Soft air tubes feed the small cylinders of a force-feedback glove. Each slips onto one of these, which stands on a round metal elbow.

- Elbow: 3.4 mm in diameter, with a 1 mm air passage on its axis. A 2.05 mm hole enters from the side and crosses the passage.
- Tube: soft PVC, 3 mm outside, 1.8 mm bore. It is pushed on by hand and must stay on at 6.9 bar.
- Flow: 7.4 cm³/s at full speed.
- A snagged tube pulls sideways with 10 N.
- The part may stand at most 5 mm out from the elbow, since it moves close to the palm.
- The joint to the elbow must be airtight and permanent.
- Dry indoor air; 100 a year.

The tube's 1.8 mm bore sets the scale. The tip starts at 1.7 mm so that it enters by hand, then widens to 2.4 mm and stretches the tube. Behind that sharp edge the stem drops to 2 mm, and the tube closes in and holds.

A 1 mm bore runs right through, the same as the elbow's passage, so the barb is no bottleneck: 7.4 cm³/s passes at about 9 m/s.

The foot enters the elbow by 1.2 mm and ends at the edge of the air passage. A 2.6 mm collar rests on the elbow's surface and sets that depth, which leaves 3.8 mm standing out. The foot is silver-brazed, for a tight joint on so little length.

Stainless 303 turns cleanly and takes the braze. With 10 N at the tip, 3.8 mm above the elbow, the hollow stem sees 38 / 0.74 = 51 MPa. Drilling, turning and grooving all happen in one chucking, so the thin walls stay even.

The model, in FreeCAD:

```python
"""Air barb."""

import FreeCAD as App
import Part
from FreeCAD import Vector

ELBOW_D = 3.4
FITTING_BORE = 1
BARB_STEM, BARB_D, BARB_TIP, BARB_COLLAR = 2, 2.4, 1.7, 2.6  # for tube of 1.8 bore; it bends at 55 N
BARB_FOOT, BARB_SEAT, BARB_EDGE, BARB_L = 0.5, 2.3, 3.8, 5.5  # from the elbow's axis


def half_section(points):
    """The half section (radius, z) of a turned piece."""
    corners = [Vector(r, 0, z) for r, z in points]
    return Part.Face(Part.makePolygon(corners + corners[:1]))


outline = [(BARB_STEM, BARB_FOOT), (BARB_STEM, ELBOW_D / 2), (BARB_COLLAR, ELBOW_D / 2), (BARB_COLLAR, BARB_SEAT), (BARB_STEM, BARB_SEAT), (BARB_STEM, BARB_EDGE),
           (BARB_D, BARB_EDGE), (BARB_TIP, BARB_L), (FITTING_BORE, BARB_L), (FITTING_BORE, BARB_FOOT)]
barb = half_section([(d / 2, z) for d, z in outline]).revolve(Vector(0, 0, 0), Vector(0, 0, 1), 360)

result = barb
Part.show(result)
```
